Hard stop for a robot's shoulder, at either end of its swing.

- It lies in a ring-shaped groove, 25 mm deep, between radii 222 and 284 from the shoulder's axis.
- One end rests against a cast lug. A moving lug, radii 230 to 280, reaches 21 mm into the groove and strikes the other end, 55 mm away.
- The groove's floor has an M6 thread at radius 254, midway along those 55 mm.
- Energy to absorb: 2.7 kJ, once. The castings behind it are good for 110 kN.
- Nothing may stand in the moving lug's way.
- Quick to replace with a hand tool. 800 a year.

The force must stay within what the castings bear, so the block has to yield at a known load. Soft aluminium 1050-H14 gives at about 110 MPa. A bar of 40 × 25 mm has 1,000 mm², which makes 110 kN. At the screw hole about 820 mm² is left, and the lug covers 840 mm² of the end, so it starts at about 90 kN. The metal keeps its volume of 54,000 mm³, so it thickens as it shortens and the force climbs. Absorbing 2.7 kJ takes about 20 mm of the 55. By then the section is about 1,540 mm², which makes 170 kN, or about 200 kN as the metal hardens.

That is 60 to 90 kN more than the castings are good for. A smaller section is no cure: below 110 kN a solid block 55 mm long takes 2.2 kJ at most. The designers of the two castings, the column with the fixed lug and the link arm with the moving one, are therefore asked to strengthen the lugs and what stands behind them to bear 220 kN. The shoulder's bearing holds the arm against the blow and takes about the same force, so it and its screws must be shown to bear 220 kN too. Until castings and bearing both do, the stop misses the brief and must not be made. If the bearing can't, the lead engineer has to choose between a slower shoulder and more length for the stop.

A harder alloy of the same size would load the castings more. Rubber would throw the arm back.

The 40 mm width stands well inside the groove, with room to bulge sideways as it shortens. The block is 25 mm high, as deep as the groove. One countersunk M6 through the middle holds it, with its head below the surface. A hit carries the block's middle about 10 mm along, which shears a steel screw and leaves its stub tight in the floor. The screw is therefore nylon: it has only 150 g to hold, and its stub turns out with a sharp screwdriver. It is sawn from flat bar and drilled.

CAD program (build123d, mm):

```python
"""Crush block. Its length runs up z from one end, x is its width, and +y faces out of the groove."""

import math
from collections import namedtuple
from build123d import *

FORE = 1100
KEY_FIT = 0.03


def top(z, x=0, y=0):
    return Plane((x, y, z), (1, 0, 0), (0, 0, 1))


def under(z, x=0, y=0):
    return Plane((x, y, z), (1, 0, 0), (0, 0, -1))


def right(y, x=0, z=0):
    return Plane((x, y, z), (1, 0, 0), (0, -1, 0))


def left(y, x=0, z=0):
    return Plane((x, y, z), (1, 0, 0), (0, 1, 0))


def front(x, y=0, z=0):
    return Plane((x, y, z), (0, 1, 0), (1, 0, 0))


def rear(x, y=0, z=0):
    return Plane((x, y, z), (0, 1, 0), (-1, 0, 0))


def polar(r, angle, centre=(0, 0)):
    return centre[0] + r * math.cos(math.radians(angle)), centre[1] + r * math.sin(math.radians(angle))


def grid(xs, ys):
    return tuple((x, y) for x in xs for y in ys)


def radial(at, r, angle, z=0):
    """Faces outward from the axis of a plane."""
    return Plane(at.from_local_coords((*polar(r, angle), z)), at.z_dir, at.from_local_coords(polar(1, angle)) - at.origin)


PITCH = {3: 0.5, 4: 0.7, 5: 0.8, 6: 1, 8: 1.25, 10: 1.5, 12: 1.75, 16: 2, 20: 2.5, 24: 3}
CLEAR = {3: 3.4, 4: 4.5, 5: 5.5, 6: 6.6, 8: 9, 10: 11, 12: 13.5, 16: 17.5, 20: 22, 24: 25}
CLINCH = {4: (5.4, 7.9, 2), 6: (8.7, 11, 4)}  # shank, body, height
CENTRE = ((0, 0),)
CUT = Mode.SUBTRACT
Holes = namedtuple("Holes", "at spots d depth tap thread head sink ream fine nut", defaults=(0, 0, None, 0, 0, 0, 0))
LEAD_SLOPE, POINT_SLOPE = math.tan(math.radians(60)), math.tan(math.radians(59))  # of a lead-in for a seal, and of a drill's point


def tapped(at, spots, m, thread):
    return Holes(at, spots, round(m - PITCH[m] + 0.01, 1), thread + 3 * PITCH[m], m, thread)


def clinched(at, spots, m, wall):
    return Holes(at, spots, CLINCH[m][0], wall, nut=m)


def clearance(at, spots, m, depth, head=None):
    return Holes(at, spots, CLEAR[m], depth, head=head)


def notch(at):
    """The cone that a mastering pin drops into."""
    return Holes(at, CENTRE, 6, 0.5)


def outline(points):
    """A polygon through (x, y) or (x, y, corner radius); a negative radius is a chamfer."""
    turn = sum(a[0] * b[1] - a[1] * b[0] for a, b in zip(points, [*points[1:], points[0]]))
    with BuildSketch() as sketch:
        Polygon(*[p[:2] for p in (points if turn > 0 else points[::-1])], align=None)
        for p in points:
            if p[2:] and p[2]:
                (fillet if p[2] > 0 else chamfer)(sketch.vertices().sort_by_distance((*p[:2], 0))[0], abs(p[2]))
    return sketch.sketch


def slab(shape, at, height, taper=0, mode=Mode.ADD):
    extrude(at * (outline(shape) if isinstance(shape, list) else shape), height, taper=taper, mode=mode)


def turned(profile, at=Plane.XY, mode=Mode.ADD):
    """Revolves (radius, height) points about the plane's normal."""
    revolve(Plane(at.origin, at.x_dir, -at.y_dir) * outline(profile), Axis(at.origin, at.z_dir), mode=mode)


def drill(*groups):
    """Threads are drawn at their major diameter; blind holes end in the drill's point."""
    tools = []
    for h in groups:
        r, mouth = (h.ream or h.d) / 2, (h.tap or h.d) / 2
        profile = [(h.head[0] / 2, 0), (h.head[0] / 2, -h.head[1]), (mouth, -h.head[1])] if h.head else [(h.sink / 2, 0), (mouth, mouth - h.sink / 2)] if h.sink else [(mouth, 0)]
        profile += [(radius, -(h.thread or h.depth)) for radius in (mouth, r) if r < mouth]
        with BuildPart() as tool:
            turned([(0, 0), *profile, (r, -h.depth), (0, -h.depth - r / POINT_SLOPE)])
        tools += [h.at * Pos(*spot) * tool.part for spot in h.spots]
    add(tools, mode=CUT)


Reducer = namedtuple("Reducer", "flange thick body back ahead out carrier case_ring out_ring sleeve through kg")
A4_GEAR = Reducer(230, 15, 198, 8, 72, 85, 176, (107, 12, 8), (72, 12, 10), 70, True, 16)
POST_H = 314
CRUSH_BLOCK = 55  # soft aluminium, 40 x 25: it gives at about 90 kN, and takes the shoulder's 2.7 kJ in about 20, while the force climbs to 170 to 200 kN
ARM_REAR = -300
ARM_NOSE = 480
SEAM = -440  # from the wrist centre
A4_OUT_X = SEAM + 5
A4_FLANGE_Z = FORE + A4_OUT_X - A4_GEAR.out - ARM_NOSE
A5_CROSS_X, A6_CROSS_X = -344, -268
A6_BEARING_X = -242
Key = namedtuple("Key", "width height length sunk")  # DIN 6885
KEY_6 = Key(6, 6, 18, 3.5)
KEY_8 = Key(8, 5, 18, 3)


def key_body(key, d, z, mode=Mode.ADD):
    with BuildSketch() as sketch:
        SlotCenterToCenter(key.length - key.width, key.width - KEY_FIT * (mode == CUT))
    slab(sketch.sketch, radial(Plane.XY, d / 2 - key.sunk, 0, z), key.height, mode=mode)


SOCKET_X = ARM_REAR - 12  # where the hubs on the wrist motors begin
A5_BELT_X, A4_BELT_X = -230, -200
MITRE_TOE = 25
ROD = 465
Bar = namedtuple("Bar", "section length holes seats lead", defaults=((), (), None))  # lead: the depth and length of the chamfer at each end
A4_TUBE_X, A5_TUBE_X, A6_ROD_X = A4_BELT_X + 10, A5_BELT_X + 8, SOCKET_X + 54  # rear ends
A4_TUBE = ARM_NOSE + A4_FLANGE_Z + 40 - A4_TUBE_X
A5_TUBE = FORE + A5_CROSS_X - MITRE_TOE - 8 - A5_TUBE_X
A6_ROD, A6_GEAR_SEAT = FORE + A6_BEARING_X + 9 - A6_ROD_X, FORE + A6_CROSS_X - MITRE_TOE - 13 - A6_ROD_X
SHAFT_LEAD = (0.45, 2)
ROD_SEAL = (26, 4.5)  # in the front end of the A5 tube
STOP_SPAN = 470
STOP_ROD = 30
STOP_RODS = (156, 206)
SLIDER, SLIDER_T, SLIDER_Z, SLIDER_H = 60, 45, 197, 130
CRUSH_TUBE = 40
CRUSH_WALL = 2.5
CRUSH_LENGTH = 98
SECTION = 1040
GAUGE = 294
BEAM_H = 180
PAD_STOCK = 25
PAD_T = 22
PAD_BOLTS = range(-480, 481, 80)
TREAD_TAPS = grid((-29, 29), (-400, 400))
TIE_X, TROUGH_X, CHAIN_X, EARTH_X = -GAUGE - 62, 635, 580, 435
CHAIN_BOLTS = grid((-35, 35), (0,))
TROUGH_BOLTS = (*grid((95, 140), (0,)), *((CHAIN_X - TROUGH_X + x, y) for x, y in CHAIN_BOLTS))
WEAR_BOLTS = (-432, -144, 144, 432)
GUIDE_BOLTS = (-432, -288, -144, 144, 288, 432)
DECK_LEFT = -1060
BEARER_X = DECK_LEFT + 15
BEARER_BOLTS, BEARER_TAPS, STUB_BOLTS, STUB_TAPS = (-520, 0, 410), (-1010, -760, 500, 660), (-535, -480), (-1010, -700)
FRONT_BOLTS, SIDE_BOLTS, ANGLE_BOLT = (-370, 0, 370), (-280, 0, 280), 150
BOX_W, BOX_D, BOX_H, BOX_WALL, BOX_ENTRY = 200, 160, 120, 4, 52
POWER_SOCKETS = (-48, 0, 48)


def along(face, places, origin=0):
    """Holes in a sawn piece's face at y = face, at places along its length."""
    return Plane((0, face, 0), (-1, 0, 0), (0, 1, 0)), tuple((0, z - origin) for z in places)


def bearer(length, bolts, taps):
    return Bar({"type": "rect", "w": 50, "h": 25}, length, (Holes(*along(12.5, bolts, BEARER_X), CLEAR[8], 25, sink=18.3), tapped(*along(12.5, taps, BEARER_X), 6, 10)))


def hood_angle(bolts):
    half = bolts[-1] + 20
    return Bar({"type": "angle", "w": 30, "h": 30, "wall": 4}, 2 * half, (clearance(along(4, ())[0], ((-18, half - ANGLE_BOLT), (-18, half + ANGLE_BOLT)), 6, 4), clinched(rear(0, 18, half), tuple((0, z) for z in bolts), 6, 4)))


BARS = {
    # the three drive shafts are cut from shafting that is sold ground to h6
    "A4 tube": Bar({"type": "tube", "d": 45, "wall": 5}, A4_TUBE, (), ((KEY_8, 45, 11), (KEY_8, 45, A4_TUBE - 15)), SHAFT_LEAD),
    "A5 tube": Bar({"type": "tube", "d": 30, "wall": 4}, A5_TUBE, (Holes(top(A5_TUBE), CENTRE, ROD_SEAL[0] - 0.5, ROD_SEAL[1]),), ((KEY_8, 30, 11), (KEY_8, 30, A5_TUBE - 17)), SHAFT_LEAD),
    "A6 rod": Bar({"type": "round", "d": 20}, A6_ROD, (), ((KEY_6, 20, 13), (KEY_6, 20, A6_GEAR_SEAT)), SHAFT_LEAD),
    "Piston rod": Bar({"type": "round", "d": 40}, ROD, (tapped(under(0), CENTRE, 20, 34), tapped(top(ROD), CENTRE, 20, 34)), lead=(1.5, 1.5 * LEAD_SLOPE)),
    "Crush tube": Bar({"type": "tube", "d": CRUSH_TUBE, "wall": CRUSH_WALL}, CRUSH_LENGTH),
    # the crush block's screw is nylon: a hit shears it, and its stub still turns out of the floor
    "Crush block": Bar({"type": "rect", "w": 40, "h": 25}, CRUSH_BLOCK, (Holes(*along(12.5, (CRUSH_BLOCK / 2,)), CLEAR[6], 25, sink=13.8),)),
    "Gauge post": Bar({"type": "round", "d": 20}, POST_H, (notch(top(POST_H)),)),
    "Jack block": Bar({"type": "rect", "w": 20, "h": 20}, 60, (clearance(*along(10, (10, 50)), 8, 20), tapped(front(10, -1, 30), CENTRE, 8, 21))),
    "Stop rod": Bar({"type": "round", "d": STOP_ROD}, STOP_SPAN, (tapped(under(0), CENTRE, 12, 24), tapped(top(STOP_SPAN), CENTRE, 12, 24))),
    "Stop slider": Bar({"type": "rect", "w": SLIDER_T, "h": SLIDER_H}, SLIDER, (Holes(top(SLIDER), tuple((0, z - SLIDER_Z) for z in STOP_RODS), STOP_ROD + 0.5, SLIDER),)),
    "Beam": Bar({"type": "box", "w": 100, "h": BEAM_H, "wall": 8, "r": 12}, SECTION),
    "Rail pad": Bar({"type": "rect", "w": 70, "h": PAD_STOCK}, SECTION, (tapped(*along(PAD_T - PAD_STOCK / 2, PAD_BOLTS, -SECTION / 2), 8, 15),
                                                                         tapped(left(PAD_T - PAD_STOCK / 2, 0, SECTION / 2), TREAD_TAPS, 6, 10))),
    "Tie": Bar({"type": "rect", "w": 100, "h": 20}, 1160, (tapped(*along(10, (EARTH_X, *(TROUGH_X + x for x, _ in TROUGH_BOLTS)), TIE_X), 6, 22),)),
    "Foot block": Bar({"type": "rect", "w": 60, "h": 60}, 50, (Holes(top(50), CENTRE, 22.5, 58, 24, 53, fine=1.5),)),
    "Chain guide": Bar({"type": "angle", "w": 30, "h": 60, "wall": 4}, SECTION - 2, (clearance(left(4, 18, SECTION / 2 - 1), grid((0,), GUIDE_BOLTS), 6, 4),)),
    "Wear strip": Bar({"type": "rect", "w": 10, "h": 30}, SECTION - 2, (tapped(front(5, 0, SECTION / 2 - 1), grid((0,), WEAR_BOLTS), 6, 11),)),
    "Box": Bar({"type": "box", "w": BOX_W, "h": BOX_D, "wall": BOX_WALL, "r": 8}, BOX_H,
               (Holes(right(-BOX_D / 2, 0, 63), CENTRE, BOX_ENTRY, BOX_WALL), tapped(right(-BOX_D / 2, -70, 30), CENTRE, 6, BOX_WALL + 1),
                tapped(left(BOX_D / 2, 0, 45), grid(POWER_SOCKETS, (0,)), 6, BOX_WALL + 1))),
    "Bearer": bearer(1720, BEARER_BOLTS, BEARER_TAPS),
    "Stub bearer": bearer(590, STUB_BOLTS, STUB_TAPS),
    "Front angle": hood_angle(FRONT_BOLTS),
    "Side angle": hood_angle(SIDE_BOLTS),
}
spec = BARS["Crush block"]

size = spec.section
with BuildPart() as part:
    with BuildSketch():
        if "d" in size:
            Circle(size["d"] / 2)
            if "wall" in size:
                Circle(size["d"] / 2 - size["wall"], mode=CUT)
        elif size["type"] == "angle":
            Rectangle(size["w"], size["h"], align=Align.MIN)
            with Locations((size["wall"], size["wall"])):
                Rectangle(size["w"], size["h"], align=Align.MIN, mode=CUT)
        elif size["type"] == "box":
            RectangleRounded(size["w"], size["h"], size["r"])
            offset(amount=-size["wall"], mode=CUT)
        else:
            Rectangle(size["w"], size["h"])
    extrude(amount=spec.length)
    for end in (under(0), top(spec.length)) if spec.lead else ():
        turned([(size["d"] / 2 - spec.lead[0], 0), (size["d"] / 2 + spec.lead[0], -2 * spec.lead[1]), (size["d"] / 2 + spec.lead[0], 0)], end, CUT)
    for seat in spec.seats:
        key_body(*seat, CUT)
    if spec.holes:
        drill(*spec.holes)

result = part.part
```
